Where a worm shaft leaves its gear case, the case needs a cover that holds the bearing in and the weather out. The case ends in a 62 mm square boss with a 52 mm bore and four M5 threads at the corners of a 48 mm square. The bearing's outer ring (52 mm outside, 34 mm inside at this face) lies 7 mm below the boss's face. The worm's 15 mm tail passes through, sealed by a 15 × 26 × 7 mm lip seal, and carries a hand knob that begins 16 mm outside the face. The worm can thrust outward with 11.8 kN. The cannon it belongs to stands in spray. Two gear cases on each of 20 machines a year need one.

The thrust has to go from the bearing's outer ring into the four screws, 2.9 kN each, which M5 carries. A spigot of 51.95 mm reaches down the bore to 0.1 mm from the ring. It is hollowed to 42 mm for its first 2.9 mm, so that it touches only the outer ring. Its end then takes 11.8 kN on about 657 mm², or 18 MPa.

The plate matches the boss at 62 mm square and is 10 mm thick. That holds the 7 mm seat of the lip seal from outside and leaves 6 mm to the knob. Behind the seal a 19 mm hole clears the tail. The lip seal guards only the shaft, and spray would creep in between the bare faces of plate and boss. So the cover goes on with a thin film of flange sealant on the boss's face, all round the bore and inside the four screws, where it also shuts off their holes. The screws press the film out until metal meets metal, so the spigot keeps its 0.1 mm from the ring. Whenever the cover has been off, both faces are cleaned and the film is renewed.

At 40 a year it is milled from 6061 plate in two set-ups, one from each side.

CAD program (build123d, mm):

```python
"""Worm cover. Z runs outward along the worm from its middle; the boss's face lies at z = 78 and gets a film of flange sealant round the bore."""

from collections import namedtuple
from build123d import *

SIDES = (-1, 1)
Z = Vector(0, 0, 1)
CLEAR = {3: 3.4, 4: 4.5, 5: 5.5, 6: 6.6, 8: 9, 10: 11, 12: 13.5, 16: 18}
SLIP = 0.05  # comes off the shaft of a pilot
B7205 = (25, 52, 15)
WORM_SEAT = 56
WORM_TAIL = 15
WORM_BOSS, WORM_BOSS_HALF, BOSS_SCREWS = 62, 78, 48
COVER_T = 10
GEAR_MOTOR_PILOT = 42
WORM_SEAL = (15, 26, 7)
Drilling = namedtuple("Drilling", "at along d depth thread pitch ream sink", defaults=(0, 0, False, 0))


def square(side):
    return [(x * side / 2, y * side / 2) for x in SIDES for y in SIDES]


def plain(points, z, d, depth, way=-1, **more):
    """Holes into the face at height z."""
    return [Drilling(Vector(x, y, z), Z * way, d, depth, **more) for x, y in points]


def drill(holes):
    """Cuts the holes out of the part in hand; threads stand at their major diameter."""
    cutters = []
    for hole in holes:
        start, lead = Plane(hole.at, z_dir=hole.along), 2
        cutters.append(Solid.make_cylinder(hole.d / 2, (hole.thread or hole.depth) + lead, start.offset(-lead)))
        if 0 < hole.thread < hole.depth:
            cutters.append(Solid.make_cylinder((hole.d - hole.pitch) / 2, hole.depth - hole.thread, start.offset(hole.thread)))
        if hole.sink:
            cutters.append(Solid.make_cone(hole.sink / 2, 0, hole.sink / 2, start))
    add(cutters, mode=Mode.SUBTRACT)


def stepped(start, outside, inside=(), edge=0.5):
    """Half section of a round piece along Z. Steps are (diameter, up to z), or (diameter, up to z, diameter there) for a cone. Square edges are chamfered."""
    def flank(steps):
        ends = [start, *(step[1] for step in steps)]
        return [p for z, (d, to, *last) in zip(ends, steps) for p in (Vector(d / 2, z), Vector((last[0] if last else d) / 2, to))]

    rim = flank(outside) + flank(inside or [(0, outside[-1][1])])[::-1]
    rim = [p for p, q in zip(rim, rim[1:] + rim[:1]) if (p - q).length > 1e-6]
    corners = []
    for a, p, b in zip(rim[-1:] + rim, rim, rim[1:] + rim[:1]):
        into, out = p - a, b - p
        sharp = edge and p.X > 0 and into.normalized().cross(out.normalized()).Z > 0.99 and min(into.length, out.length) > 2.4 * edge
        corners += [p - into.normalized() * edge, p + out.normalized() * edge] if sharp else [p]
    with BuildSketch(Plane.XZ) as section:
        Polygon(*[(p.X, p.Y) for p in corners], align=None)
    return section.sketch


def outline(points, radius=0):
    """A flat shape with rounded corners."""
    area = sum(a[0] * b[1] - a[1] * b[0] for a, b in zip(points, points[1:] + points[:1]))
    with BuildSketch() as shape:
        Polygon(*(points if area > 0 else points[::-1]), align=None)
        if radius:
            fillet(shape.vertices(), radius)
    return shape.sketch


def window(x0, x1, y0, y1, radius):
    return outline([(x0, y0), (x1, y0), (x1, y1), (x0, y1)], radius)


WORM_OUT = WORM_SEAT + B7205[2]
BOSS_POINTS = square(BOSS_SCREWS)
COVER_HOLES = plain(BOSS_POINTS, WORM_BOSS_HALF + COVER_T, CLEAR[5], COVER_T)
COVER_BORES = [(GEAR_MOTOR_PILOT, WORM_OUT + 3), (WORM_TAIL + 4, WORM_BOSS_HALF + COVER_T - WORM_SEAL[2]), (WORM_SEAL[1], WORM_BOSS_HALF + COVER_T)]
side = WORM_BOSS
thickness = COVER_T
inside = COVER_BORES
holes = COVER_HOLES

with BuildPart() as plate:
    extrude(Pos(0, 0, WORM_BOSS_HALF) * window(-side / 2, side / 2, -side / 2, side / 2, 5), thickness)
    revolve(stepped(WORM_OUT + 0.1, [(B7205[1] - 1, WORM_OUT + 0.6, B7205[1] - SLIP), (B7205[1] - SLIP, WORM_BOSS_HALF)], edge=0), Axis.Z)
    revolve(stepped(WORM_OUT, inside, edge=0), Axis.Z, mode=Mode.SUBTRACT)
    drill(holes)

result = plate.part
```
